- Carries one side of a mower's front beam, slides back when the beam is hit, and moves a magnet off its switch.
- Datum: the inner face of the tub's front wall, x forward; positions at rest.
- Bushes: 8.2 mm bore from x −33.6 to −23.4; 10.2 mm bore from 23.7 to 33.9, then a wiper for a 10 mm rod up to 37.9.
- A return spring, 11.7 mm inside, pushes forward from x −23.4 with 7.6 N at 22.4 mm length. The wall's face stops the rod forward.
- A rubber ring 8 mm thick, its back at x 40.9, ends the stroke of 5 mm; an M10 washer backs it.
- Beam: pivots on a 6 × 12 shoulder screw with M5 thread, from below, at x 72.9; its seat lies 3.1 mm under the rod's axis.
- Magnet: 6 × 3 mm, its rear face at x −39.1.
- Loads: 36 N upward at x 91; a 0.6 J blow, stopped in 2 mm.
- Outdoors, wet. 30,000 a year.

The rod is a turned piece with one milled flat. I take 303 stainless: it cuts freely and stands the wet. Bright bar of 10 mm gives the front bearing surface as it comes, and the tail is turned to 8 mm for the rear bush. The shoulder stays 2 mm off that bush at full stroke.

Two grooves, 8 mm across the bottom, take E-clips. One clip carries the spring and stops the rod on the wall; the other backs the washer and the rubber ring. A blow of 0.6 J over 2 mm averages 300 N. The beam pushes on the screw's shoulder, whose middle lies 9.1 mm under the rod's axis, so the blow also bends the rod: 2.7 N·m, or 54 MPa in the front groove and about 115 MPa across the M5 hole, its weakest section here. Cold-drawn 303 of this size yields at about 400 MPa, which also covers a peak of twice the average.

Under the upward load the front groove is the weakest section in bending: 36 N on a lever of 40 mm is 1.4 N·m, or 28 MPa on 8 mm. That leaves plenty for jolts.

The flat lies 3.1 mm under the axis and gives the beam a level seat round the M5 thread. A pocket of 6.1 mm in the tail takes the magnet with room for glue. Overall length is 121 mm.

CAD program (build123d, mm):

```python
"""Bumper rod. It lies along z, which runs forward; the inner face of the tub's front wall is at z 238.1, and x points down."""

from functools import cache
from math import copysign, cos, radians, tan
from build123d import *

FRONT_SEAT_X = 238.1
BEAM_Z = 101
ROD_Z = 116
ROD_D = 10
ROD_TAIL_D = 8
ROD_X0 = 199
ROD_X1 = 320
ROD_GUIDE_X = 213.5
BUMP = 5
PIVOT_X = 311
PIVOT_L = 12
ROD_FLAT_X = 301
BUSH_FLANGE = 1.2
ROD_CLIPS = (FRONT_SEAT_X - 1, 289)
ROD_FLAT_Z = BEAM_Z - 0.1 + PIVOT_L
ROD_SHOULDER_X = ROD_GUIDE_X + BUSH_FLANGE + BUMP + 2
MAGNET, MAGNET_POCKET = (6, 3), 6.1  # the pocket leaves room for the glue


def bent(points, radii, closed=False):
    """Lines through the points, with an arc at each corner."""
    edges, last, first, n = [], None, None, len(points)
    for k, (point, radius) in enumerate(zip(points, radii)):
        start = end = point
        if radius and (closed or 0 < k < n - 1):
            a, b = (point - points[k - 1]).normalized(), (points[(k + 1) % n] - point).normalized()
            half = radians(a.get_angle(b)) / 2
            start, end = point - a * radius * tan(half), point + b * radius * tan(half)
            arc = Edge.make_three_point_arc(start, point + (b - a).normalized() * radius * (1 / cos(half) - 1), end)
        if last is None:
            first = start
        else:
            edges.append(Edge.make_line(last, start))
        if start is not end:
            edges.append(arc)
        last = end
    return Wire(edges + [Edge.make_line(last, first)] * closed)


def contour(corners, inset=0.0, z=0.0, plane=Plane.XY):
    """A face through corners (u, v[, radius]) at height z on the plane, its edges moved in by inset."""
    flat = [Vector(c[0], c[1], z) for c in corners]
    sense = copysign(1, sum(a.cross(b).Z for a, b in zip(flat, flat[1:] + flat[:1])))
    points, radii = [], []
    for k, corner in enumerate(corners):
        a, b = (flat[k] - flat[k - 1]).normalized(), (flat[(k + 1) % len(flat)] - flat[k]).normalized()
        points.append(plane.from_local_coords(flat[k] + Vector(-a.Y - b.Y, a.X + b.X) * (sense * inset / (1 + a.dot(b)))))
        radii.append(max(corner[2] - inset * copysign(1, sense * a.cross(b).Z), 0.5) if corner[2:] and corner[2] else 0)
    return Face(bent(points, radii, closed=True))


def profile(*corners):
    """A half section (r, z[, radius]), to be revolved about z."""
    return contour(corners, plane=Plane.XZ)


def oblong(x0, x1, y0, y1, radius=0):
    return [(x0, y0, radius), (x1, y0, radius), (x1, y1, radius), (x0, y1, radius)]


@cache
def make_bumper_rod():
    r, tail = ROD_D / 2, ROD_TAIL_D / 2
    grooves = [corner for x in ROD_CLIPS for corner in ((r, x - 0.025), (tail, x - 0.025), (tail, x + 1.025), (r, x + 1.025))]
    with BuildPart() as rod:
        revolve(profile((0, ROD_X0 + MAGNET[1]), (MAGNET_POCKET / 2, ROD_X0 + MAGNET[1]), (MAGNET_POCKET / 2, ROD_X0), (tail - 0.5, ROD_X0), (tail, ROD_X0 + 0.5), (tail, ROD_SHOULDER_X), (r - 0.4, ROD_SHOULDER_X),
                        (r, ROD_SHOULDER_X + 0.4), *grooves, (r, ROD_X1 - 0.8), (r - 0.8, ROD_X1), (0, ROD_X1)), Axis.Z)
        extrude(contour(oblong(ROD_Z - ROD_FLAT_Z, ROD_D, -r, r), z=ROD_FLAT_X), ROD_X1 - ROD_FLAT_X, dir=(0, 0, 1), mode=Mode.SUBTRACT)
        with Locations((0, 0, PIVOT_X)):
            Cylinder(2.5, 20, rotation=(0, 90, 0), mode=Mode.SUBTRACT)  # M5
    return rod.part


result = make_bumper_rod()
```
